A brass lock cylinder is weakest under its cam, where a screw hole crosses the web. Two identical pieces, side by side in a slot in the web, must keep the halves joined after the brass cracks. Design one.

- x is measured along the axis from the screw, depth below the axis.
- The body runs from x = −40 to 30. Its slot is 4.2 mm wide for both pieces and open at the foot.
- Cap heads in the slot reach depth 15.4.
- The foot is round, with a 5 mm radius centred at depth 19.5; with the pieces centred, nothing may stand out of it.
- An M5 screw passes at x = 0, depth 19, and must not touch.
- Ø4.025 cross pins pass at x = −27 and 18, depth 19.5, and must slide through freely.
- Pull: 2 kN, shared by the two.
- Dry indoor air; 200,000 a year.

The steel left around the screw decides this part, so I use every bit of depth available. It runs from 15.5 mm, just past the cap heads, to 24 mm. A pack 4 mm thick would break through the round foot at 24.08 mm.

Two pieces of 2 mm fill the slot with 0.2 mm to spare. The screw hole is 5.3 mm, leaving 0.85 mm of steel above and 2.35 mm below. With 1 kN per strip the upper edge carries about 480 N on 1.7 mm², or 280 MPa. C45 steel hardened to 38 HRC yields at several times that.

Outline and 4.15 mm cross-pin holes are punched from coil. A punch would crush the 0.85 mm edge, so the screw hole is drilled while the steel is soft. Hardening and zinc plating follow. The corners have a 1 mm radius.

The model, in FreeCAD:

```python
"""Strip."""

import FreeCAD as App
import Part
from FreeCAD import Vector

KEY_SIDE, KNOB_SIDE = 30, 40
LENGTH = KEY_SIDE + KNOB_SIDE
FIX_Y = -19
STRIP_T, STRIP_W, STRIP_Y, STRIP_R = 2, 8.5, -24, 1
FIX_CLEAR = 5.3  # ISO 273 clearance for the fixing screw, with steel all round it
CROSS_AT = [(x, -19.5) for x in (-27, 18)]  # pressed in from opposite sides
CROSS_CLEAR = 4.15  # the pins grip the body's two cheeks, and pass the strips freely

strip = Part.makeBox(LENGTH, STRIP_W, STRIP_T, Vector(-KNOB_SIDE, STRIP_Y, 0))
upright = [e for e in strip.Edges if abs(e.tangentAt(e.FirstParameter).z) > 0.99]
strip = strip.makeFillet(STRIP_R, upright)

fix_hole = Part.makeCylinder(FIX_CLEAR / 2, STRIP_T, Vector(0, FIX_Y, 0))
cross_holes = [
    Part.makeCylinder(CROSS_CLEAR / 2, STRIP_T, Vector(x, y, 0)) for x, y in CROSS_AT
]

result = strip.cut([fix_hole] + cross_holes)
Part.show(result)
```
